We need the front lid of the robot's right shoulder, 60 a year. It closes the housing after the servo and the arm's drive flange are in, and carries the front bearing of the sideways lift.

Measure from the centre of the lift axis: x outward, y forward, z up. The housing ends at y 10.2, where its outline runs from x −9.5 to 15.7 and z −15.7 to 11.4; inside, it is open to 8 mm or more from the axis. It has a 1.6 mm screw pilot at x −5.7, z −10.8. The fork's cheek is at y 15. Its hollow 9.7 mm journal reaches back to y 12 and runs in a pressed-in ring 10 mm inside, 13.1 outside and 3 long. Three servo leads come through the journal.

The servo's base is at y 8.4. The arm's flange, 14 mm across, is centred on x 3, y 0 at z −14.4 to −12.4, in a slot 11.3 mm wide that is open to the front. A lug on the arm sweeps below z −14.4, from 8.2 to 10.6 mm off the flange's axis. The arm's weight and payload give about 0.04 N m; a stall gives 0.165.

The lid continues the housing's outline from y 10.2 to 14.7, which leaves 0.3 mm to the fork. It is sintered from PA12 with 1.2 mm walls, and only the bearing's seat is bored afterwards, to 13 mm, which grips the bearing by 0.1 mm.

That seat sits in a ring 15.4 mm outside. The ring runs back to y 8.55, 0.15 mm from the servo's base, so the servo cannot work its way forward out of its seat. Its 10.6 mm bore leaves room for the leads.

A tongue 10.7 mm wide enters the open slot and ends 0.15 mm from the arm's flange, which keeps the flange from sliding out. The underside of the tongue is cut back to z −14.1, 0.3 mm above the moving lug. A groove of the same height runs on into the lid's foot as far as y 10.9, 0.3 mm beyond the lug.

One 2 mm tapping screw holds the lid. Its head bears at y 12.2 and stays below the face, clear of the fork. The tongue keeps the lid from turning, but nothing centres the bearing: the tongue has 0.3 mm of play a side in its slot, and the ring stands 0.3 mm or more clear of the housing, while the journal has only 0.15 mm round it. So the screw stays loose until the fork's cheek is on, and is tightened once the journal has centred the lid. For that the arm is raised 30° sideways, which brings the screw 12.2 mm below the axis, clear of the cheek's edge at 9.4 mm.

The part in CadQuery (millimetres):

```python
"""Right shoulder lid."""

import cadquery as cq

WALL, PLATE, GAP, SNUG, LEAD = 1.2, 1.6, 0.3, 0.15, 0.3  # wall, loaded wall, running gap, play a side of a part seated in a print, lead-in
CLEAR_D = 2.3
HEAD_BORE = 4.2
HEAD_SINK = 1.8
PAD_D = 6.4
SERVO_H = 16.6
CRADLE_HOLE = 10.6
SEAT_D = 15.4
COLLAR_SEAT = 13
COLLAR_L = 3
HUB_FACE, HUB_END, HUB_D, HUB_FLATS = 5.7, 9, 14, 11
TWIST_X = 3
ROLL_SERVO_Y = -8.2
DOME_IN, DOME_OUT, DOME_TOP, DOME_FOOT, DOME_HALF, DOME_EDGE, DOME_HEEL_R, DOME_R = 9.5, 15.7, 11.4, -15.7, 14.7, 4, 6, 18.5
DOME_SEAM, DOME_SCREW = 10.2, (-5.7, 12.2, -10.8)
STOP_R = (8.2, 10.6)
STOP_H = 1.7
THROAT_Y = (4, 6)
SLEEVE_TOP = -16.1
FAR = 100
TWIST_SERVO_Z = DOME_FOOT - HUB_FACE
STOP_TOP = SLEEVE_TOP + STOP_H + GAP


def brick(xs, ys, zs):
    size = [b - a for a, b in (xs, ys, zs)]
    return cq.Workplane("XY").box(*size, centered=False).translate((xs[0], ys[0], zs[0]))


def rod_y(x, z, d, y0, y1):
    """A cylinder along y."""
    return cq.Workplane("XZ", origin=(x, y0, z)).circle(d / 2).extrude(y0 - y1)


def disc(r, z0, z1):
    """A cylinder round the axis of the arm's twist."""
    return cq.Workplane("XY", origin=(TWIST_X, 0, z0)).circle(r).extrude(z1 - z0)


def dome_form(inset=0.0):
    """The dome behind its seam."""
    return (
        brick(
            (inset - DOME_IN, DOME_OUT - inset),
            (DOME_SEAM, DOME_HALF - inset),
            (DOME_FOOT + inset, DOME_TOP - inset),
        )
        .edges(">X and >Z").fillet(DOME_R - inset)
        .edges("<X and >Z").fillet(DOME_HEEL_R - inset)
        .faces(">Y").edges("not <Z").fillet(DOME_EDGE - inset)
    )


def make_right_shoulder_lid():
    x, y, z = DOME_SCREW

    # hollow, less the floor over the twist hub and the pad of the screw
    room = (
        dome_form(WALL)
        .cut(brick((TWIST_X - HUB_FLATS / 2 - PLATE, FAR), (-FAR, FAR), (-FAR, TWIST_SERVO_Z + HUB_END + WALL)))
        .cut(brick((-FAR, x + PAD_D / 2), (-FAR, FAR), (-FAR, z + PAD_D / 2)))
    )
    lid = dome_form().cut(room)

    # boss behind the roll servo
    lid = lid.union(rod_y(0, 0, SEAT_D, ROLL_SERVO_Y + SERVO_H + SNUG, DOME_HALF - WALL))

    # bore and collar seat, with a lead-in at its mouth
    bore = (
        cq.Workplane("XY")
        .polyline([
            (0, 0),
            (CRADLE_HOLE / 2, 0),
            (CRADLE_HOLE / 2, DOME_HALF - COLLAR_L),
            (COLLAR_SEAT / 2, DOME_HALF - COLLAR_L),
            (COLLAR_SEAT / 2, DOME_HALF - LEAD),
            (COLLAR_SEAT / 2 + LEAD, DOME_HALF),
            (0, DOME_HALF),
        ])
        .close()
        .revolve(360, (0, 0), (0, 1))
    )
    lid = lid.cut(bore)

    # the tongue clears the stop lug and the twist hub's flange
    half = HUB_FLATS / 2 - SNUG
    tongue = brick(
        (TWIST_X - half, TWIST_X + half),
        (THROAT_Y[1], DOME_SEAM),
        (STOP_TOP, TWIST_SERVO_Z + HUB_END - SNUG),
    ).cut(disc(HUB_D / 2 + SNUG, DOME_FOOT, TWIST_SERVO_Z + HUB_END + SNUG))
    lid = lid.union(tongue)

    # the groove in which the arm's lug runs
    lid = lid.cut(disc(STOP_R[1] + GAP, DOME_FOOT, STOP_TOP))

    # clearance hole and counterbore
    lid = lid.cut(rod_y(x, z, CLEAR_D, y - COLLAR_L, y))
    return lid.cut(rod_y(x, z, HEAD_BORE, y, y + HEAD_SINK + 1))


result = make_right_shoulder_lid()
```
